Design a stay that holds the outer end of a drone's propeller guard off the arm. The origin is the propeller axis at the arm's mid-height. At the arm, the stay is bonded into a 13.0 mm groove along x, from (-220, 21.5, -11.5) to x = -173. It then follows the edge of a thin web that stands at 25 degrees to x, through (-106, 45, -32) and (-54, 70, -40). At the guard it slides over a spigot, 11.4 mm in diameter and 18 long, whose shoulder is at (257, 195, -106) and whose axis lies along (0.40, 0.56, -0.72). Propellers of 254 mm radius turn on both sides, so within 260 mm of the axis it must keep between z = -80 and 80. A wall contact bends it with about 12.5 N m. Rain is usual. The yearly need is 40.

Stiffness decides the material, because a stay that gives way lets the guard into the blades. Aluminium is about 40 times as stiff as printed nylon, so this is 6061 tube, draw-bent in temper T4, then aged to T6 and anodised against the weather.

The groove and the spigot, each with 0.15 mm of glue, leave a tube of 12.7 mm with a 0.5 mm wall. Its section modulus is 56 mm³, so 12.5 N m gives about 223 MPa, below the alloy's yield near 275. There is little to spare.

After the web the tube runs on to z = -52, sweeps round outside the motor and comes back to about z = -37 before it turns down to the spigot. Inside the propeller's radius it never passes -59 at its skin. All five bends have a radius of 51 mm, four tube diameters, so one bending die makes the whole stay and the thin wall is not bent tightly. Even so, the outer side stretches by 6.35 / 51 = 12 %, and in T6 the alloy stands only about 10 %, so the tube is aged after bending, not before.

The model, in build123d:

```python
"""Left kinked stay."""

from build123d import *

BOND = 0.15  # glue line
NECK_W = 30
RAIL_Z = 124
HOOP = [(-77, -337, 0), (18, -330, 111), (258, -171, RAIL_Z), (309, 92, RAIL_Z), (256, 225, RAIL_Z)]  # corners of the upper rail, from tail to nose
STAY_D = 12.7
STAY_WALL = 0.5
STAY_BEND = 51
STAY_START = -220
STAY_TURN = -157
STAY_Z = 11.5
STAY_ANGLE = 25
STAY_KINKED, STAY_STRAIGHT = [(56, -32), (196, -52)], [(179, 36)]  # corners: distance from that turn, and height
STAY_SWEEP, STAY_KNEE = (134, 122, -50), (214, 135, 29)
STAY_MEETS, STAY_COLLAR = 0.85, 18  # share of the way along the front run, and the length of the cone on which the tube stops


def between(a, b, share):
    return tuple(p + (q - p) * share for p, q in zip(a, b))


STAY_TOP = Vector(*between(HOOP[3], HOOP[4], STAY_MEETS)[:2], RAIL_Z - 5)
STAY_WAY = (STAY_TOP - Vector(STAY_KNEE)).normalized()  # of the upper stay's last run
STAY_Y = NECK_W / 2 + BOND + STAY_D / 2
STAY_PLANE = Plane(Pos(STAY_TURN, STAY_Y, 0) * Rot(0, 0, STAY_ANGLE) * Location(Plane.XZ))


def stay_corners(kinked, hand):
    """From the arm to the nose; hand is 1 for a left stay and -1 for a right one."""
    up = -1 if kinked else 1
    out = [STAY_PLANE.from_local_coords(corner) for corner in (STAY_KINKED if kinked else STAY_STRAIGHT)] + [Vector(STAY_SWEEP)] * kinked
    ends = [Vector(p.X, p.Y, up * p.Z) for p in (Vector(STAY_KNEE), STAY_TOP - STAY_WAY * STAY_COLLAR)]
    corners = [Vector(x, STAY_Y, up * STAY_Z) for x in (STAY_START, STAY_TURN)] + out + ends
    return [Vector(p.X, p.Y, hand * p.Z) for p in corners]


corners = stay_corners(True, 1)
outside = STAY_D
bore = STAY_D - 2 * STAY_WALL

with BuildPart() as tube:
    with BuildLine() as path:
        FilletPolyline(*corners, radius=STAY_BEND)
    with BuildSketch(Plane(corners[0], z_dir=(1, 0, 0))):
        Circle(outside / 2)
        if bore:
            Circle(bore / 2, mode=Mode.SUBTRACT)
    sweep(path=path.line)

result = tube.part
```
